Needed: a fixing point for the lower end of a sheet cover that closes a robot's lift mast. There are two per machine, 300 a year.

Datum: the top of the mast's steel base plate and the cover's flat back face, which stands upright on it.

- An M4 screw comes through the cover 15 mm above the base plate and reaches 8 mm behind the back face.
- A round post begins 20 mm to one side of the screw axis.
- The lift carriage comes down to 80 mm above the plate.
- The cover is taken off for service from the front, with no access behind it.
- Someone pulling at the cover loads the point with 100 N, outward.
- Plaster dust and paint mist.

With no access from behind, the thread must be in the piece itself. I use 8 mm S235 plate, laser-cut, tapped M4 and welded upright on the base plate. Eight millimetres is twice the screw's diameter and takes the full length that reaches behind the cover, so no nut is needed. The weld runs along the back of the foot only: the cover lies flat on the front face down to 1 mm above the base plate, and a bead there would hold it off.

The lug is 24 mm wide and 28 mm high. That leaves 8 mm to the round post and keeps it far below the carriage. The hole sits in the middle of the width, 15 mm up, so one piece serves left and right.

A pull of 100 N at 15 mm bends the foot with 1.5 Nm. On a 24 × 8 section that is 1.5 / 0.256 cm³, about 6 MPa. The weld has less to offer: a bead with a 3 mm throat, taken alone, has 24 × 3² / 6 = 36 mm³ and sees about 42 MPa, still little for S235. The size follows from the thread and from room for the weld, not from strength.

CAD program (CadQuery, mm):

```python
"""Cover lug, drawn midway between its two places in the robot, y = -35 and y = 35: the base plate's top is z = 403, the cover's back face is x = 75, and +x points outward."""

import cadquery as cq

LEDGE_Z = 313
BEAM_H = 70
DECK_Z = LEDGE_Z + BEAM_H
DECK_T = 8
FLOOR = DECK_Z + DECK_T
TOWER_END = 75
COVER_Z = (FLOOR + 13, 1705)
COVER_LUG_T = 8
MAST_Z = FLOOR + 12

result = (
    cq.Workplane("XY", origin=(TOWER_END - COVER_LUG_T, 0, MAST_Z))
    .box(COVER_LUG_T, 24, 28, centered=(False, True, False))
    .faces(">X")
    .workplane(origin=(TOWER_END, 0, COVER_Z[0] + 14))
    .hole(4)
)
```
